Two steel doors, each 1,000 mm high and about 7 kg, close a cable compartment 400 mm wide, and a crossbar is needed behind the line where they meet. It fits between posts 340 mm apart, flush with their faces, and gives each door's 15 mm foam strip a flat seat next to that line. From the left post, hinge feet 70 mm long start 1.5 mm in and are welded on between 11 and 20 mm above the line and between 8 and 17 mm below it; the lower door hangs from its foot. A 3 mm restraint rope with a swaged ball comes up from the lower door 135 mm from the post and 10 mm behind the face. The shop makes 120 a year.

The bar is a shallow pan of 1.9 mm steel, laser-cut and folded, 340 mm long and 60 mm high. That puts 30 mm of face on each side of the door line. The outermost hinge foot ends at about 20 mm, so it stays clear of the long edge's bend.

All four edges fold back 15 mm. The long flanges stiffen the face against the hanging door and the pressed foam. The end flanges lie against the posts and give the welder an edge to join.

The restraint rope passes through a 3.5 mm hole in the lower flange. It admits the sheathed rope and stops the ball, so no bracket is needed. The rail is powder coated after it is welded into the carcass.

The model, in CadQuery:

```python
"""Cable alley rail. x = 0 lies 30 to the left of the rail's left end, y = 0 is its face, and z = 0 is the line between the doors."""

import cadquery as cq

SHEET = 1.9  # carcass, doors, covers, mounting plates, and the partitions that carry terminals
LONG_RADIUS = 3.2  # inside all four bends
CORNER_GAP = 0.2  # between the flanges of a pan; the weld that closes it is not drawn
WIDTH = 400  # of the alley's column
FACE = 30  # sealing face beside an opening
LIP = 15
STAY_HOLE = 3.5
STAY_X = 165  # from x = 0, so 135 from the left post
TIE_HOLE_Y = 10


def channel(wide, long, deep, radius):
    """A sheet on y = 0 with two flanges folded back, along z."""
    outside = (
        cq.Workplane("XY")
        .box(wide, deep, long, centered=(True, False, True))
        .edges("|Z and <Y").fillet(radius + SHEET)
    )
    inside = (
        cq.Workplane("XY", origin=(0, SHEET, 0))
        .box(wide - 2 * SHEET, deep, long, centered=(True, False, True))
        .edges("|Z and <Y").fillet(radius)
    )
    return outside.cut(inside)


def pan(x0, x1, z0, z1, deep, radius):
    """A sheet on y = 0 with four flanges folded back."""
    bend, end = radius + SHEET, SHEET + CORNER_GAP
    wide, high = x1 - x0, z1 - z0
    upright = channel(wide, high - 2 * bend, deep, radius)
    level = channel(high, wide - 2 * bend, deep, radius).rotate((0, 0, 0), (0, 1, 0), 90)
    u, v = (wide - SHEET) / 2, (high - SHEET) / 2
    flanges = (  # the flanges close up at the corners
        cq.Workplane("XZ", origin=(0, deep, 0))
        .pushPoints([(-u, 0), (u, 0)]).rect(SHEET, high - 2 * end)
        .extrude(deep - bend)
        .pushPoints([(0, -v), (0, v)]).rect(wide - 2 * end, SHEET)
        .extrude(deep - bend)
    )
    return upright.union(level).union(flanges).translate(((x0 + x1) / 2, 0, (z0 + z1) / 2))


# In the lip of the rail, for the door's restraint rope
stay_hole = (
    cq.Workplane("XY", origin=(STAY_X, TIE_HOLE_Y, -FACE))
    .circle(STAY_HOLE / 2)
    .extrude(SHEET)
)

result = pan(FACE, WIDTH - FACE, -FACE, FACE, LIP, LONG_RADIUS).cut(stay_hole)
```
